Design the left one of a pair of doors that lie in front of a cabinet's carcass. Measure right from the inner face of the left side, which is 15 thick, and up from the shelf under the door.

- The top's underside is 1441 up, and the top reaches out over the doors. A drawer front below them ends level with the shelf's upper face. The pair meets at 433.5.
- Three bought hinges: cups 35 across and 11.5 deep, centred 5.5 right, at 109, 649 and 1229 up. Their screws are 48 apart, 6 further right.
- Magnetic catches on the shelf and under the top, centred 383.5 right, hold with 10 N each. Their poles lie 6 to 14 from those surfaces. The strike plates are 24 long, with the screw 18 from one end.
- A knob with an 18 mm foot, on an M4 screw from behind.

It is opened daily with a pull of up to 30 N, in dry rooms. We build 10,000 a year.

The hinge cup decides the thickness: a bore 12 deep in 15 mm board leaves 3 in front. Foil-faced MDF cuts cleanly there, which matters because the cup also comes within 3 of the door's edge.

The door covers the side's 15 mm edge and stops 1.5 short of the meeting line, which makes 447. With 3 free at top and bottom it is 1435 high. At 750 kg/m³ it weighs 7.2 kg, which three hinges share.

The strike plates' screws go 18 from the upper and lower edges. Each plate then ends flush with the door and covers both poles. The knob's 4.5 mm hole is at mid height, 35 from the free edge: far from the hinges, so the pull stays close to the catches' 20 N, and midway between the catches, so both let go together.

All four edges are seen when the door is open, so all are banded. Then one CNC set-up bores the inner face.

CAD program (FreeCAD, mm):

```python
"""Left door, centred on the origin.

HINGE_Z is measured up from the ground, which is 391 below the shelf; KNOB_X and CATCH_X from the line where the pair meets.
"""

import FreeCAD as App
import Part
from FreeCAD import Vector

LEFT = -1
LEG_H = 120
SLAB, BOARD = 18, 15  # top and base; all other boards
SIDE_H = 1694
INSIDE = 867  # between the sides
WALL_X = INSIDE / 2
FLOOR = LEG_H + SLAB
CEILING = FLOOR + SIDE_H
GAP = 3  # between the fronts
DOOR_W = 447
DOOR_H = 1435
DOOR_Z = CEILING - GAP - DOOR_H / 2
KNOB_X = 36.5
M4_CLEAR = 4.5
SMALL_PILOT = 2.5
SMALL_DEEP = 11
CUP_D, CUP_DEEP, CUP_IN, CUP_SCREWS, CUP_SCREW_IN = 35, 12, 5.5, 48, 6  # 35 mm concealed hinge, its cup 3 from the door's edge
HINGE_Z = (500, 1040, 1620)
CATCH_X = 50
STRIKE_HOLE = 18

hand = LEFT
DOOR_X = hand * (DOOR_W + GAP) / 2

# hole centres as (x, z) from the middle of the door
CUP_X = hand * (WALL_X - CUP_IN) - DOOR_X
CUPS = [(CUP_X, z - DOOR_Z) for z in HINGE_Z]
CUP_SEATS = [(x - hand * CUP_SCREW_IN, z + side * CUP_SCREWS / 2) for x, z in CUPS for side in (-1, 1)]
STRIKES = [(hand * CATCH_X - DOOR_X, up * (DOOR_H / 2 - STRIKE_HOLE)) for up in (-1, 1)]
KNOB = (hand * KNOB_X - DOOR_X, 0)


def holes(places, d, depth):
    """Holes drilled from the back of the door towards its front."""
    return [Part.makeCylinder(d / 2, depth, Vector(x, BOARD / 2, z), Vector(0, -1, 0)) for x, z in places]


door = Part.makeBox(DOOR_W, BOARD, DOOR_H, Vector(-DOOR_W / 2, -BOARD / 2, -DOOR_H / 2))
result = door.cut(
    holes(CUPS, CUP_D, CUP_DEEP)
    + holes(CUP_SEATS + STRIKES, SMALL_PILOT, SMALL_DEEP)
    + holes([KNOB], M4_CLEAR, BOARD)
)
Part.show(result)
```
